Two choke coils lie side by side above the earthed, air-cooled floor of a casting, and this part leads an estimated 57 W from them into that floor. The coils' axes are 60 mm apart; each coil is 53.6 mm wide with corners of 11.8 mm radius, 87 mm long between end flanges, and its underside is 4.2 mm above the floor, while the flanges reach 0.5 mm lower. The coils are live at up to 778 V, the floor is flat for 57 mm to each side of the choke's middle, and 4,000 drives are built a year.

The gap must conduct heat yet insulate 778 V, between a cast floor and coils with round corners. A soft, ceramic-filled silicone sheet of 3 W/m K does both, and a steel-rule die cuts it.

It is 6 mm thick in a gap of 4.2 mm, so the coils sink in by 1.8 mm, or 30%. That takes up the tolerances of casting and windings and wraps the silicone a little way round the corners. Over the flat undersides alone, two strips of 30 x 86 mm, the drop is about 57 x 0.0042 / (3 x 0.0052) = 15 K.

The pad is 86 mm long, so it fits between the flanges with 0.5 mm to spare at each end; under them it would be pinched and hold the coils up. At 112 mm wide, one piece serves both coils and still lies on the flat of the floor.

CAD program (build123d, mm):

```python
"""Choke thermal pad."""

from build123d import *

BOBBIN_FLANGE = 2
BOBBIN_L = 91
COIL_L = BOBBIN_L - 2 * BOBBIN_FLANGE
CHOKE_PAD = (112, COIL_L - 1, 6)  # soft gap filler between the coils' flanges; the windings sink 1.8 into it


def level(z):
    """Sketch plane x, y."""
    return Plane.XY.offset(z)


def pads(plane, points, width, height, radius=0):
    with BuildSketch(plane) as sketch:
        with Locations(*points):
            if radius:
                RectangleRounded(width, height, radius)
            else:
                Rectangle(width, height)
    return sketch.sketch


def pad(plane, width, height, radius=0):
    return pads(plane, [(0, 0)], width, height, radius)


with BuildPart() as gap_pad:
    extrude(pad(level(0), *CHOKE_PAD[:2], 3), CHOKE_PAD[2])

result = gap_pad.part
```
